Two copper charging strips are bolted to the outside of a robot's plastic front. Rain running down the front must not get in at their bolts. Design what goes between strip and front.

Each strip is 146 x 22 mm with 8 mm corner radii. From its middle, an M6 stud leaves the back 46 mm to each side and passes through the front, where a nut draws it up. The strips lie one above the other, 35 mm between centrelines, on a flat face. They carry up to 30 V, so the seals should not bridge the gap between them.

The dock's fingers press lightly on the strips, and the strips should not sink or tilt. Outdoor air, 0 to 40 °C. Two per robot, 600 a year.

What is wanted is a thin gasket that seals round two studs. EPDM stands rain and ageing, and it does not conduct noticeably at 30 V. The thickness is only 1 mm: enough to fill small unevenness in the plastic, too little to let the strip tilt under the dock's fingers.

The pad is 150 x 26 mm with 10 mm corners, so it shows 2 mm all round the strip and covers small errors in placing. With centrelines 35 mm apart, 9 mm of bare front stays between the two pads.

Two 6.6 mm holes, 92 mm apart, pass the studs. The nuts squeeze the rubber round them, which is where water would enter. The outline is cut from sheet by laser and needs no die.

The part in CadQuery (millimetres):

```python
"""Contact pad."""

import cadquery as cq

SIDES = (-1, 1)
CLEAR = {3: 3.4, 4: 4.5, 5: 5.5, 6: 6.6, 8: 9}  # clearance holes

CONTACT_L = 146
CONTACT_W = 22
CONTACT_STUD_Y = 46
CONTACT_PAD_T = 1

result = (
    cq.Workplane("XY")
    .rect(CONTACT_L + 4, CONTACT_W + 4)
    .extrude(CONTACT_PAD_T)
    .edges("|Z")
    .fillet(10)
    .faces(">Z")
    .workplane(origin=(0, 0, CONTACT_PAD_T))
    .pushPoints([(s * CONTACT_STUD_Y, 0) for s in SIDES])
    .hole(CLEAR[6])
)
```
